- Robot elbow: joins the lower arm's reducer to the forearm's roll drive and houses the wiring.
- Datum: roll axis (x forward), above the elbow axis, which runs along y at z −165.
- Elbow reducer at y −50: spigot 134, twelve M6 on 149. Servo at y +65: pilot 110, four M8 on 145.
- Roll reducer at x 68: body 90, twelve M4 on 102. Bearing collar at x 100: spigot 120, six M5 on 137.
- Roll servo, 60 square, z +55, x −88 to 10, enters from behind.
- Wiring lid 146 × 98, centred at x −13, y −149, z 3; conduit thread M36 × 1.5 below it, at x −13, y −127.
- Receptacles for the elbow servo's leads: M25 × 1.5 and M16 × 1.5 in the wall toward +y, at x −72 and −102, z 0.
- Eight M5 stand-offs on 108, seated at x 54 behind the roll reducer, in degrees from +y upward: 15, 45, 135 and 165 for the roll servo's plate, 225 and 255 for the lead bracket, 315 and 345 for earth.
- Rear cover at x −140: spigot 136, two M4 screws from the sides at x −133.
- Elbow reducer runs in grease: closed room, shaft seal 35 × 52 × 7 behind the servo's pilot, vent M8 × 1 beside its servo.
- Stop pin, 32 across, radius 116 from the elbow axis, y −31 to −45: must be met 2.2° past both ends of its 160° swing, which runs from 16° above forward, round below, to 36° below rearward.
- Loads: 930 N m; stop 24 kN.
- Hangs on the arm: keep it light.
- 200 a year.

So many faces round two crossed axes, with closed rooms between them, call for a casting. At 200 a year that means sand, with two cores. A356 keeps it light.

The upper room is a barrel, 154 mm across with 7 mm walls. The servo's top lies 85 mm above the axis, outside the barrel's 140 mm bore, so a hump that rises to 97 mm above the axis covers it. The rear stays open at 136 mm to let the servo in. The wiring box grows from the side and joins the same room.

Below, a drum of 194 mm leaves metal outside the reducer's screw circle. Two lugs on its rim meet the stop pin. They stand 25 mm proud, are 22 mm thick at the tip, and run out into a long heel, so that they outlast the pin.

Seats and threads are machined from five sides.

The model, in CadQuery:

```python
"""Elbow housing."""

import math
import cadquery as cq

ELBOW_RISE = 165  # axis 3 to axis 4
ELBOW_RANGE = (-75, 85)
DRAFT = 1.2  # of sand patterns
STOCK = 3  # left on cast faces that are machined
LEAD = 0.5  # lead-in chamfers, and those on cut edges that a hand meets
POINT = 140  # drills
PITCH = {5: 0.8, 6: 1, 8: 1.25}
MARK_W = 4  # each joint has a pair of notches that take one key of this width when it stands at zero
CLEAR = {4: 4.5}
DOWN = cq.Plane((0, 0, 0), (1, 0, 0), (0, 0, -1))
NEAR, FAR = cq.Plane((0, 0, 0), (1, 0, 0), (0, -1, 0)), cq.Plane((0, 0, 0), (1, 0, 0), (0, 1, 0))
AHEAD, BEHIND = cq.Plane((0, 0, 0), (0, 1, 0), (1, 0, 0)), cq.Plane((0, 0, 0), (0, 1, 0), (-1, 0, 0))


def polar(r, angle):
    return r * math.cos(math.radians(angle)), r * math.sin(math.radians(angle))


def ring(circle, count, start=0):
    return [polar(circle / 2, start + 360 * k / count) for k in range(count)]


def corners(a, b, x=0, y=0):
    return [(x + i * a, y + j * b) for i, j in ((1, 1), (-1, 1), (-1, -1), (1, -1))]


def flipped(spots):
    return [(x, -y) for x, y in spots]


def face_at(plane, height, x=0, y=0):
    return cq.Plane(plane.toWorldCoords((x, y, height)), plane.xDir, plane.zDir)


SERVO_PILOT, SERVO_CIRCLE = 110, 145  # axes 2 and 3
PILOT_H = 3
RV_FLANGE_D = 164
RV_SPIGOT_D = 134
RV_CASE_SPOTS = ring(149, 12)
ROLL_BODY_D = 90
ROLL_CASE_SPOTS = ring(102, 12)
INPUT_SEAL_D, INPUT_SEAL_W = 52, 7
BUFFER_D = 32
ARM_STOP_R = 116
STOP_LEAD = 21
OVERRUN = 2.2
STOP_GAP = OVERRUN + math.degrees(math.asin(BUFFER_D / 2 / ARM_STOP_R))
ELBOW_LUGS = [(STOP_LEAD - 90 + limit + side * STOP_GAP, side) for limit, side in zip(ELBOW_RANGE, (-1, 1))]
LUG_TIP_R, LUG_TIP_W, LUG_FILLET, LUG_FOOT = 122, 22, 16, (-30, 40)  # a lug outlasts the pin; its foot spreads between these degrees of the drum
COUPLER_MOUNTS = (25, 16)  # threads of the power and encoder receptacles in the panel
COUPLER_RIM = 5
GLAND_D = 42
GLAND_THREAD = 36
WEDGE_SLOPE = 40
DRUM_D, DRUM_NEAR, DRUM_FAR, DRUM_ROOM_D = 194, 50, 65, 152  # far face and grease room
SERVO_TURN, DRUM_VENT_R = WEDGE_SLOPE, 71  # the servo stands turned by this many degrees, and the vent lies beside the middle of one of its sides
DRUM_AXIS, DRUM_AXIS_FAR = face_at(NEAR, 0, 0, -ELBOW_RISE), face_at(FAR, 0, 0, ELBOW_RISE)
ELBOW_D, ELBOW_WALL, ELBOW_REAR, ELBOW_FRONT, REAR_BORE, FRONT_BORE = 154, 7, -140, 100, 136, 120
HUMP_W, HUMP_Z, HUMP_X = 90, 97, 32  # room for the servo of axis 4
BULKHEAD_X, ROLL_X = 54, 68
JBOX_X = -13
JBOX_Z = 3
JBOX_L = 146
JBOX_H = 98
JBOX_Y = 149
GLAND_Y = 127
LID_SPOTS = corners(JBOX_L / 2 - 7, JBOX_H / 2 - 8, JBOX_X, JBOX_Z)
PILLAR_SPOTS = [polar(54, a) for a in (15, 45, 135, 165)]
BRACKET_SPOTS = [polar(54, a) for a in (225, 255)]  # stand-offs of the lead bracket
STANDOFF_SPOTS = PILLAR_SPOTS + BRACKET_SPOTS + [polar(54, a) for a in (315, 345)]  # the last two stand-offs are earth studs
REAR_SCREW_X = ELBOW_REAR + 7


def rod(d, start, end, on):
    """A cylinder along the normal of a plane."""
    return cq.Workplane(face_at(on, start)).circle(d / 2).extrude(end - start)


def outline(points, radius=0):
    """A polygon; a corner (x, y, r) has its own radius."""
    face = cq.Face.makeFromWires(cq.Wire.makePolygon([cq.Vector(*p[:2]) for p in points], close=True))
    for x, y, *own in points:
        if r := own[0] if own else radius:
            corner = min(face.Vertices(), key=lambda v: (v.Center() - cq.Vector(x, y)).Length)
            face = face.fillet2D(r, [corner])
    return face


def spin(profile, on):
    """Revolves (diameter, z) or (diameter, z, corner radius) about the normal of a plane."""
    upright = cq.Plane(on.origin, on.xDir, on.yDir * -1)
    section = outline([(d / 2, z, *r) for d, z, *r in profile]).moved(upright.location)
    return cq.Workplane(upright).add(section).revolve(360, (0, 0), (0, 1))


def tapered(section, reach):
    """A prism that tapers one way from its section."""
    wire = section.outerWire()
    end = wire.offset2D(-abs(reach) * math.tan(math.radians(DRAFT)), "intersection")[0]
    return cq.Solid.makeLoft([wire, end.moved(cq.Location(cq.Vector(0, 0, reach)))], True)


def drafted(section, front, back, edge=0, on=NEAR):
    """A prism that tapers both ways from its section in the parting plane, with rounded outer edges."""
    prism = cq.Workplane(obj=tapered(section, front)).union(tapered(section, -back))
    if edge:
        prism = prism.faces("<Z or >Z").edges().fillet(edge)
    return prism.val().moved(on.location)


def pocket(section, front, back, edge):
    """A cored room with rounded edges, both ways from its section."""
    start = section.moved(cq.Location(cq.Vector(0, 0, -back)))
    room = cq.Workplane("XY").add(start).extrude(front + back).faces("<Z or >Z").edges().fillet(edge)
    return room.val().moved(NEAR.location)


def blend(part, feature, radius, rear=-math.inf):
    """Adds a feature and rounds the edges where it meets the part, ahead of the rear."""
    joined = part.union(feature)
    old = cq.Compound.makeCompound(part.val().Edges() + feature.Edges())

    def is_new(edge):
        middle = edge.positionAt(0.5)
        return middle.x > rear and old.distance(cq.Vertex.makeVertex(*middle.toTuple())) > 1e-3

    return joined.edges().filter(is_new).fillet(radius)


def drill(part, face, spots, d, depth, sink=(0, 0), blind=False):
    """Like holes in one face, whose normal points out of the metal; the blind ones are tapped."""
    sink_d, sunk = sink  # counterbore or spot face: across, deep
    profile = [(0, 0)]
    if sunk:
        profile += [(sink_d, 0), (sink_d, -sunk)]
    if d:
        profile += [(d, -sunk), (d, -depth)]
    tip = 0
    if blind:
        size, deep = d - PITCH[d], depth + 2.5 * PITCH[d]
        profile += [(size, -depth), (size, -deep)]
        tip = size / 2 / math.tan(math.radians(POINT / 2))
    profile.append((0, profile[-1][1] - tip))
    bits = [spin(profile, face_at(face, 0, x, y)).val() for x, y in spots]
    return part.cut(cq.Compound.makeCompound(bits))


def bore(part, face, d, depth, lead=LEAD):
    """A round machined recess in a face."""
    return part.cut(spin([(0, 0), (d + 2 * lead, 0), *[(d, -lead)] * bool(lead), (d, -depth), (0, -depth)], face))


def skim(part, face, d, height=8):
    """Faces a round pad."""
    return part.cut(rod(d, 0, height, face))


def rim(part, face):
    """The outer edge of the part's flat face in that plane, the one nearest to its origin."""
    flats = [flat for flat in part.faces("%PLANE").vals()
             if abs(flat.normalAt().dot(face.zDir)) > 0.9999 and abs((flat.Center() - face.origin).dot(face.zDir)) < 0.01]
    origin = cq.Vertex.makeVertex(*face.origin.toTuple())
    return min(flats, key=lambda flat: flat.distance(origin)).outerWire()


def break_rims(part, *faces):
    for face in faces:
        part = part.newObject(rim(part, face).Edges()).chamfer(LEAD)
    return part


def notch(part, face, angle, inner, outer, depth):
    """A zero mark: a notch that runs in from the rim of a face."""
    mark = cq.Workplane(face).pushPoints([polar((inner + outer + MARK_W) / 2, angle)])
    return part.cut(mark.slot2D(outer + MARK_W - inner, MARK_W, angle).extrude(-depth))


def neck_fillet(foot, head, radius):
    """Where the fillet between the drum and a side of its neck touches that side, and the drum."""
    drum, foot, head = cq.Vector(0, -ELBOW_RISE), cq.Vector(*foot), cq.Vector(*head)
    along = (head - foot).normalized()
    out = cq.Vector(along.y, -along.x) * math.copysign(radius, head.x)
    start, reach = foot + out - drum, DRUM_D / 2 + radius
    b = start.dot(along)
    centre = start + along * (math.sqrt(b**2 - start.dot(start) + reach**2) - b)
    return drum + centre - out, drum + centre * (DRUM_D / 2 / reach)


def neck_section():
    """The drum and its neck"""
    left, right = (-98, -40), (88, -40)
    left_side, left_drum = neck_fillet((-86, -135), left, 30)
    right_side, right_drum = neck_fillet((76, -110), right, 30)
    wire = (
        cq.Workplane("XY")
        .moveTo(*left)
        .lineTo(left_side.x, left_side.y)
        .tangentArcPoint(left_drum, relative=False)
        .threePointArc((0, -ELBOW_RISE - DRUM_D / 2), right_drum)
        .tangentArcPoint(right_side, relative=False)
        .lineTo(*right)
        .close()
        .val()
    )
    return cq.Face.makeFromWires(wire)


def elbow_casting():
    """The outside as cast; the mould parts on the plane y = 0."""
    rear, front, grow = ELBOW_REAR - 4.5, ELBOW_FRONT + 4.5, 2 * JBOX_Y * math.tan(math.radians(DRAFT))
    body = rod(ELBOW_D, rear - 1, front + 1, AHEAD)
    hump = outline([(rear - 4, 30), (HUMP_X + 48, 30), (HUMP_X + 48, HUMP_Z - 36), (HUMP_X, HUMP_Z, 6), (rear - 4, HUMP_Z)])
    body = blend(body, drafted(hump, HUMP_W / 2, HUMP_W / 2, 5), 6, rear)
    body = body.intersect(cq.Workplane(obj=drafted(outline([(rear, -120), (front, -120), (front, 120), (rear, 120)]), 90, 90)))
    box = outline(corners((JBOX_L + grow) / 2, (JBOX_H + grow) / 2, JBOX_X, JBOX_Z), 8)
    body = blend(body, tapered(box, JBOX_Y + STOCK).moved(NEAR.location), 4)
    body = blend(body, drafted(neck_section(), DRUM_NEAR - 3, DRUM_FAR - 5, 3), 4)

    # The two faces of the drum that are machined, as cast
    for face, d, root, top in ((DRUM_AXIS, 179, DRUM_NEAR - 3.1, DRUM_NEAR + STOCK), (DRUM_AXIS_FAR, 176, DRUM_FAR - 5.1, DRUM_FAR + STOCK)):
        body = body.union(spin([(0, 0), (d + 6, 0), (d + 6, root), (d, root, 2.8), (d - 1, top), (0, top)], face))

    # The two lugs on the drum's rim that the arm's stop pin meets
    for angle, side in ELBOW_LUGS:
        toe, heel = (polar(DRUM_D / 2 - 3, foot * side) for foot in LUG_FOOT)
        section = outline([toe, (DRUM_D / 2 + 3, 0, LUG_FILLET), (LUG_TIP_R, 0, 3), (LUG_TIP_R, LUG_TIP_W * side, 6), heel])
        body = body.union(drafted(section, DRUM_NEAR - 6, 6, 2, DRUM_AXIS.rotated((0, 0, angle))))
    return body


def drum_room():
    """The cored grease room behind a reducer"""
    mouth = RV_SPIGOT_D - 2 * STOCK
    return spin([(0, DRUM_NEAR + 6), (mouth, DRUM_NEAR + 6), (mouth, DRUM_NEAR - 24), (DRUM_ROOM_D, DRUM_NEAR - 32, 8), (DRUM_ROOM_D, 21 - DRUM_FAR, 12),
                 (38, 21 - DRUM_FAR), (38, -DRUM_FAR - 6), (0, -DRUM_FAR - 6)], DRUM_AXIS)


def elbow_rooms():
    """Cored: barrel, hump and junction box as one room, and the drum with its neck"""
    inner, wall = ELBOW_D - 2 * ELBOW_WALL, ELBOW_WALL
    barrel = spin([(0, ELBOW_REAR - 7), (REAR_BORE - 2 * STOCK, ELBOW_REAR - 7), (REAR_BORE - 2 * STOCK, ELBOW_REAR + 14), (inner, ELBOW_REAR + 20), (inner, BULKHEAD_X - 2, 5), (ROLL_BODY_D - 2 * STOCK, BULKHEAD_X - 2),
                   (ROLL_BODY_D - 2 * STOCK, ROLL_X + STOCK), (FRONT_BORE - 2 * STOCK, ROLL_X + STOCK), (FRONT_BORE - 2 * STOCK, ELBOW_FRONT + 7), (0, ELBOW_FRONT + 7)], AHEAD)
    hump = outline([(ELBOW_REAR + 21, 20), (BULKHEAD_X - 8, 20), (BULKHEAD_X - 8, HUMP_Z - 20), (HUMP_X - 2, HUMP_Z - wall), (ELBOW_REAR + 21, HUMP_Z - wall)], 6)
    box = (
        cq.Sketch()
        .push([(JBOX_X - 1, JBOX_Z)])
        .rect(JBOX_L - 2 * wall - 2, JBOX_H - 2 * wall)
        .reset()
        .push(LID_SPOTS)
        .circle(7, mode="s")
        .reset()
        .clean()
        .vertices()
        .fillet(3)
        .reset()
    )
    room = (
        barrel
        .union(pocket(hump, HUMP_W / 2 - wall, HUMP_W / 2 - wall, 4))
        .union(cq.Workplane(face_at(NEAR, 20)).placeSketch(box).extrude(JBOX_Y + 6 - 20))
    )
    neck = (
        cq.Workplane(obj=pocket(outline([(-76, -140), (66, -120), (72, -79), (-84, -79)], 10), DRUM_NEAR - 12, DRUM_FAR - 14, 6))
        .cut(rod(RV_FLANGE_D + 4, DRUM_NEAR - 24, DRUM_NEAR, DRUM_AXIS))  # metal round the threads
        .cut(rod(RV_FLANGE_D + 4, DRUM_FAR - 21, DRUM_FAR, DRUM_AXIS_FAR))
        .union(drum_room())
    )
    return room, neck


elbow = elbow_casting()
for cored in elbow_rooms():
    elbow = elbow.cut(cored)

# Barrel and junction box
rear_face, front_face, lid_face = face_at(BEHIND, -ELBOW_REAR), face_at(AHEAD, ELBOW_FRONT), face_at(NEAR, JBOX_Y)
roll_face = face_at(AHEAD, ROLL_X)
elbow = skim(elbow, rear_face, 240)
elbow = skim(elbow, front_face, ELBOW_D + 10)
elbow = skim(elbow, lid_face, 400)
elbow = break_rims(elbow, rear_face, front_face, lid_face)
elbow = bore(elbow, rear_face, REAR_BORE, 18)
elbow = bore(elbow, front_face, FRONT_BORE, ELBOW_FRONT - ROLL_X)  # seats of the reducer
elbow = bore(elbow, roll_face, ROLL_BODY_D, 18)
elbow = drill(elbow, lid_face, LID_SPOTS, 5, 11, blind=True)
elbow = drill(elbow, roll_face, ROLL_CASE_SPOTS, 4, 16)
elbow = drill(elbow, front_face, ring(137, 6), 5, 12, blind=True)
elbow = drill(elbow, roll_face, STANDOFF_SPOTS, 5, ROLL_X - BULKHEAD_X)
elbow = drill(elbow, face_at(BEHIND, 2 - BULKHEAD_X), flipped(STANDOFF_SPOTS), 0, 0, sink=(15, 2))
for plane in (NEAR, FAR):
    elbow = drill(elbow, face_at(plane, ELBOW_D / 2), [(REAR_SCREW_X, 0)], CLEAR[4], 11, sink=(8, 3))
for mount, x, sink in zip(COUPLER_MOUNTS, (-72, -102), (2.5, 1.5)):  # receptacles for the leads of servo 3
    elbow = drill(elbow, face_at(FAR, ELBOW_D / 2), [(x, 0)], mount, 12, sink=(mount + COUPLER_RIM + 2, sink))
elbow = drill(elbow, face_at(DOWN, JBOX_H / 2 - JBOX_Z + 2), [(JBOX_X, GLAND_Y)], GLAND_THREAD, 12, sink=(GLAND_D + 2, 3))

# Drum
near, far = face_at(DRUM_AXIS, DRUM_NEAR), face_at(DRUM_AXIS_FAR, DRUM_FAR)
elbow = skim(elbow, near, DRUM_D - 4, 4)
elbow = skim(elbow, far, 180, 4)
elbow = break_rims(elbow, near, far)
elbow = bore(elbow, near, RV_SPIGOT_D, 26)
elbow = bore(elbow, far, SERVO_PILOT, PILOT_H + 1)
elbow = bore(elbow, far, INPUT_SEAL_D, PILOT_H + 1 + INPUT_SEAL_W, 0)
elbow = bore(elbow, far, 44, 24, 0)
elbow = drill(elbow, near, RV_CASE_SPOTS, 6, 16, blind=True)
elbow = drill(elbow, far, ring(SERVO_CIRCLE, 4, 45 - SERVO_TURN), 8, 15, blind=True)
elbow = drill(elbow, far, [polar(DRUM_VENT_R, -90 - SERVO_TURN)], 8, 29)
elbow = notch(elbow, near, 0, RV_FLANGE_D / 2 + 1, DRUM_D / 2 - 6, 2.5)

result = elbow
```
